This is the dry housing inside a flooded pool cleaner, for 2 m of water (0.2 bar). The origin is the middle of the propeller axis, x along it, z up.

- **Motors:** two, 38 mm across and 57 mm long, hang inward from flat end plates at x = ±86.5. Each plate is a hexagon with six M3 screws on a 42 mm radius, the first level with the axis.
- **Battery:** 37 x 69 x 55.5 mm high, its underside at z = 5. Its clamp has 2.9 mm tapping screws at (27, 39) and (-27, -39), seated at z = 17.
- **Lid:** closes an outline of 88 x 100 mm, corners 14 mm, which its flange overhangs by 2.5 mm, sealing at z = 41. Tapping screws: 3.5 mm at (±44, ±50), reaching 9 mm below the seal's face, and 2.9 mm at (±49.5, 0), reaching 6 mm.
- **Supports:** two bows at x = ±70, radius 36.4 mm, lined with 2 mm foam, press it upward.

Plates and lid must be removable for repair. We need 50,000 a year.

The sealing faces must stay flat under screw load for years. PC-ABS shrinks little and is stiff, and one moulding leaves no joint but the three that must open.

A 70 mm barrel takes both motors and squeezes the foam in the bows by 0.6 mm. Its wall is 3 mm or a little more. A box rises from its middle, so the battery drops between the motors onto two ribs, and two bosses take its clamp.

Each end has a flange up to 4.4 mm thick with seats for brass inserts, because these screws may be undone. A groove 1.55 mm deep inside the screw circle squeezes a 2 mm O-ring by about 22%.

The box's wall is 3.2 mm wide at the top and carries the lid's seal; all six screw bosses stand outside it. The two over the barrel have blind holes 6.5 mm deep, so they cannot leak into the barrel.

Slides form the bore and the end faces.

The model, in FreeCAD:

```python
"""Pod. The motors' barrel, with the battery box on it; its origin is the middle of the propeller axis.
JET_Z (that axis), BOX_TOP, PACK_Z and CRADLE_Z are heights above the pool's floor."""

import math
import FreeCAD as App
import Part
from FreeCAD import Vector

DRAFT = 1
FINE_DRAFT = 0.6
SIDES = (-1, 1)
CORNERS = [(sx, sy) for sx in SIDES for sy in SIDES]
PILOT_29 = 1.15
PILOT_35 = 1.4
JET_Z = 127
POD_R = 35
POD_X = 88
POD_WALL = 3
FLANGE_T = 4.4
BOLT_R = 42
INSERT_SEAT = 1.96
BOX_L = 88
BOX_W = 100
BOX_R = 14
BOX_TOP = 168
MOTOR_PLATE_T = 1.5
CAP_GROOVE = (33.8, 36.8)
POD_END = POD_X - MOTOR_PLATE_T
PACK_W = 69
PACK_Z = 132
CRADLE_Z = 144
CRADLE_SCREWS = [(27, 39), (-27, -39)]


def tan(degrees):
    return math.tan(math.radians(degrees))


def polar(r, degrees):
    return r * math.cos(math.radians(degrees)), r * math.sin(math.radians(degrees))


def post(x, y, root, tip, r, draft=FINE_DRAFT):
    """A round boss or core pin along z, of radius r at its tip; it thickens toward its root."""
    height = abs(tip - root)
    return Part.makeCone(r + height * tan(draft), r, height, Vector(x, y, root), Vector(0, 0, tip - root))


def pilot(x, y, mouth, floor, r):
    """A tapping screw's cored hole along z; it narrows by half a degree from its mouth."""
    return post(x, y, mouth, floor, r + 0.05 - abs(floor - mouth) * tan(0.55), 0.55)


def outline(x, y, z, length, width, r):
    """A rectangle with round corners, level at the height z."""
    a, b = length / 2 - r, width / 2 - r
    centres = [(a, b), (-a, b), (-a, -b), (a, -b)]
    arcs = [Part.makeCircle(r, Vector(x + cx, y + cy, z), Vector(0, 0, 1), 90 * k, 90 * k + 90) for k, (cx, cy) in enumerate(centres)]
    edges = []
    for k, arc in enumerate(arcs):
        edges += [Part.makeLine(arcs[k - 1].Vertexes[-1].Point, arc.Vertexes[0].Point), arc]
    return Part.Wire(edges)


def pad(x, y, length, width, root, tip, r=0, draft=DRAFT, at=None):
    """A rib, block or pocket along z that narrows from its root to its tip; its sizes hold at the height `at`, or at the tip."""
    height = abs(tip - root)
    grow = abs((tip if at is None else at) - root) * tan(draft)
    tip_grow = grow - height * tan(draft)
    if r:
        return Part.makeLoft([outline(x, y, z, length + 2 * g, width + 2 * g, r + g) for z, g in ((root, grow), (tip, tip_grow))], True, True)
    a, b = length / 2 + grow, width / 2 + grow
    tip_a, tip_b = length / 2 + tip_grow, width / 2 + tip_grow
    # a wedge narrows along y
    block = Part.makeWedge(-a, 0, -b, -tip_b, -tip_a, a, height, b, tip_b, tip_a)
    block.Placement = App.Placement(Vector(x, y, root), App.Rotation(Vector(1, 0, 0), 90 if tip > root else -90))
    return block


def rod(start, end, r, end_r=None):
    """A cylinder or cone between two points."""
    start = Vector(*start)
    way = Vector(*end) - start
    return Part.makeCone(r, end_r, way.Length, start, way) if end_r else Part.makeCylinder(r, way.Length, start, way)


def polygon(points):
    return Part.Face(Part.makePolygon([Vector(*p) for p in points + points[:1]]))


def prism(points, way):
    return polygon(points).extrude(Vector(*way))


BOLTS = [polar(BOLT_R, 60 * k) for k in range(6)]
FLANGE_CORNERS, FLANGE_FILLET = [polar(BOLT_R + 5.2, 60 * k) for k in range(6)], 4.5
LID_SCREWS = [(sx * BOX_L / 2, sy * BOX_W / 2) for sx, sy in CORNERS]
SIDE_SCREWS = [(sx * (BOX_L / 2 + 5.5), 0) for sx in SIDES]  # they hold the lid's long sides shut over the barrel, where the box's wall is low
SIDE_PILOT = 6.5
LAND = 3.2  # the wall's top, which the lid's O-ring lies on
BORE_END = BOX_L / 2 - LAND - 1


def flange(sx):
    plate = prism([(sx * POD_END, y, z) for y, z in FLANGE_CORNERS], (-sx * FLANGE_T, 0, 0))
    plate = plate.makeFillet(FLANGE_FILLET, [e for e in plate.Edges if e.BoundBox.XLength > FLANGE_T / 2])
    return plate.common(prism([(sx * x, -50, z) for x, z in ((POD_END + 1, -50), (POD_END + 1, 50), (POD_END - FLANGE_T + 0.5, 50), (POD_END - FLANGE_T, 0), (POD_END - FLANGE_T + 0.5, -50))], (0, 100, 0)))


def pod_bore(sx):
    """The barrel's bore, from its mouth to the battery box."""
    return rod((sx * (POD_END + 1), 0, 0), (sx * BORE_END, 0, 0), POD_R - POD_WALL + 0.02, POD_R - POD_WALL - 0.45)


def groove(radii, depth):
    """A face groove for an O-ring, sunk above z = 0."""
    inner, outer = radii
    return polygon([(inner, 0, -0.1), (outer, 0, -0.1), (outer - 0.1, 0, depth), (inner + 0.1, 0, depth)]).revolve(Vector(0, 0, 0), Vector(0, 0, 1), 360)


def cap_groove(sx):
    place = App.Placement(Vector(sx * POD_END, 0, 0), App.Rotation(Vector(0, 0, 1), Vector(-sx, 0, 0)))
    return groove(CAP_GROOVE, 1.55).transformed(place.toMatrix())


top, bore, inner_l, inner_w = BOX_TOP - JET_Z, POD_R - POD_WALL, BOX_L - 2 * LAND, BOX_W - 2 * LAND

part = rod((-POD_END + 1, 0, 0), (POD_END - 1, 0, 0), POD_R)
part = part.multiFuse([flange(sx) for sx in SIDES])
part = part.fuse(pad(0, 0, BOX_L, BOX_W, 0, top, BOX_R, 0.5))
bosses = [post(x, y, 0, top, 4) for x, y in LID_SCREWS]
for x, y in LID_SCREWS:
    rib = pad(-5 if x > 0 else 5, 0, 5, 2.6, 0, top, draft=0.5)
    bosses.append(rib.rotated(Vector(0, 0, 0), Vector(0, 0, 1), 45 if x * y > 0 else -45).translated(Vector(x, y, 0)))
for x, y in SIDE_SCREWS:
    bosses += [post(x, y, POD_R - 1, top, 3.4), pad(x - math.copysign(4.5, x), y, 4, 2.6, POD_R - 1, top, draft=0.5)]
part = part.multiFuse(bosses).removeSplitter()

cavity = pad(0, 0, inner_l, inner_w, top + 1, POD_WALL, BOX_R - LAND, 0.5, at=top)
cavity = cavity.multiFuse([pod_bore(sx) for sx in SIDES])
cavity = cavity.multiFuse([rod((-BORE_END, 0, 0), (BORE_END, 0, 0), bore - 0.45), pad(0, 0, 2 * BORE_END, 2 * bore - 0.85, POD_WALL + 1, 0, draft=3)]).removeSplitter()
# ribs under the battery, and bosses for its cradle
cavity = cavity.cut([pad(sx * 10, 0, 1.6, PACK_W + 8, -POD_R, PACK_Z - JET_Z, draft=0.5) for sx in SIDES])
cavity = cavity.cut([post(x, y, 0, CRADLE_Z - JET_Z, 3) for x, y in CRADLE_SCREWS])
part = part.cut(cavity)

part = part.cut([pilot(x, y, top + 1, top - 13, PILOT_35) for x, y in LID_SCREWS] + [post(x, y, -1, top - 15, 2) for x, y in LID_SCREWS])
part = part.cut([pilot(x, y, top + 1, top - SIDE_PILOT, PILOT_29) for x, y in SIDE_SCREWS])
part = part.cut([pilot(x, y, CRADLE_Z - JET_Z + 1, POD_WALL + 1, PILOT_29) for x, y in CRADLE_SCREWS])
part = part.cut([rod((sx * (POD_END + 1), y, z), (sx * (POD_END - FLANGE_T - 1), y, z), INSERT_SEAT) for sx in SIDES for y, z in BOLTS])
part = part.cut([cap_groove(sx) for sx in SIDES])

result = part.removeSplitter()
Part.show(result)
```
